This part carries the valve, guide and drive of a syringe pump in a laboratory analyser, and is mounted on a sheet-steel wall. Origin: the valve's axis on the wall's outer face; x right, y up, seen from outside.
- Wall: opening x ±34.5, y -180 to 24; M4 nuts at x ±42, y 27 and -165.
- Valve motor, behind: pilot 22 mm across and 2 mm high, M3 threads at x, y ±15.5. The valve housing sits in front on the same screws.
- Guide rail, behind: centre (-22, -94), four M3 screws at 20 mm pitch along y.
- Motor shelf, behind: M4 threads at (-2, -140) and (12, -140).
- Carriage: 24 mm high, with a tongue 16 mm wide passing from back to front at x = 0. Its top edge moves from y = -69 to -99, with a firm stop at each end.
- Position sensor M5 x 0.5 at (16, -71).
- The drive gives up to 130 N, 27 mm behind the origin; the syringe takes it 36 mm in front.
- 400 a year.

Valve, rail and drive have to stay in line while 130 N passes between them, so all three are fixed to one flat plate. It is milled from 6 mm aluminium 6061, which takes the threads for rail and sensor directly.

The window for the carriage is 23 x 54 mm. With a carriage 24 mm high, 54 - 24 = 30 mm of travel remains, and the window's ends are the stops. Its 3.5 mm corner radii lie beside the 16 mm tongue, so the tongue meets a flat edge.

The syringe's force acts 33 mm from the plate's middle: 130 x 33 = 4,290 N mm. Beside the window and the sensor hole 68 mm of width is left, so the stress is 4,290 / (68 x 6² / 6) = 10.5 MPa, low for this alloy.

A 22.2 mm hole takes the motor's pilot. At 96 mm wide, the plate overlaps the wall by 13.5 mm on each side of the opening, which gives the M4 screws their seat.

The part in FreeCAD (millimetres):

```python
"""Pump plate."""

import FreeCAD as App
import Part
from FreeCAD import Vector

CLEAR = {3: 3.4, 4: 4.5}

RAIL_PITCH = 20
PUMP_W = 96
PUMP_Y = (-172, 34)
PUMP_T = 6
STROKE = 30
CARRIAGE_Y = (-93, -69)
TONGUE_W = 16
MOTOR_PITCH = 31
PILOT_D = 22
MOTOR_HOLES = [Vector(x * MOTOR_PITCH / 2, y * MOTOR_PITCH / 2, 0) for x in (-1, 1) for y in (-1, 1)]
DRIVE, SHELF_T = Vector(5, -144, -27), 8
PUMP_RAIL, PUMP_RAIL_L = Vector(-22, -94, 0), 80
PUMP_SCREWS = [Vector(x, y, 0) for x in (-42, 42) for y in (-165, 27)]
SHELF_SCREWS = [Vector(DRIVE.x + x, DRIVE.y + SHELF_T / 2, 0) for x in (-7, 7)]
HOME_SENSOR = Vector(16, CARRIAGE_Y[1] - 2, 0)


def drill(places, d):
    """Cutters for holes through the plate."""
    return [Part.makeCylinder(d / 2, PUMP_T, place) for place in places]


def oblong(x0, x1, y0, y1, r):
    """A block as thick as the plate, with its upright edges rounded."""
    block = Part.makeBox(x1 - x0, y1 - y0, PUMP_T, Vector(x0, y0, 0))
    return block.makeFillet(r, [e for e in block.Edges if e.BoundBox.ZLength > PUMP_T / 2])


def rail_screws(rail, length):
    return [rail + Vector(0, y + RAIL_PITCH / 2, 0) for y in range(-length // 2, length // 2, RAIL_PITCH)]


plate = oblong(-PUMP_W / 2, PUMP_W / 2, *PUMP_Y, 3)
cutters = [
    oblong(-TONGUE_W / 2 - 3.5, TONGUE_W / 2 + 3.5, CARRIAGE_Y[0] - STROKE, CARRIAGE_Y[1], 3.5),  # its ends stop the carriage
    Part.makeCylinder(PILOT_D / 2 + 0.1, PUMP_T),
]
cutters += drill(PUMP_SCREWS + SHELF_SCREWS, CLEAR[4])
cutters += drill(MOTOR_HOLES, CLEAR[3])
cutters += drill(rail_screws(PUMP_RAIL, PUMP_RAIL_L), 3)
cutters += drill([HOME_SENSOR], 5)

result = plate.cut(cutters)
Part.show(result)
```
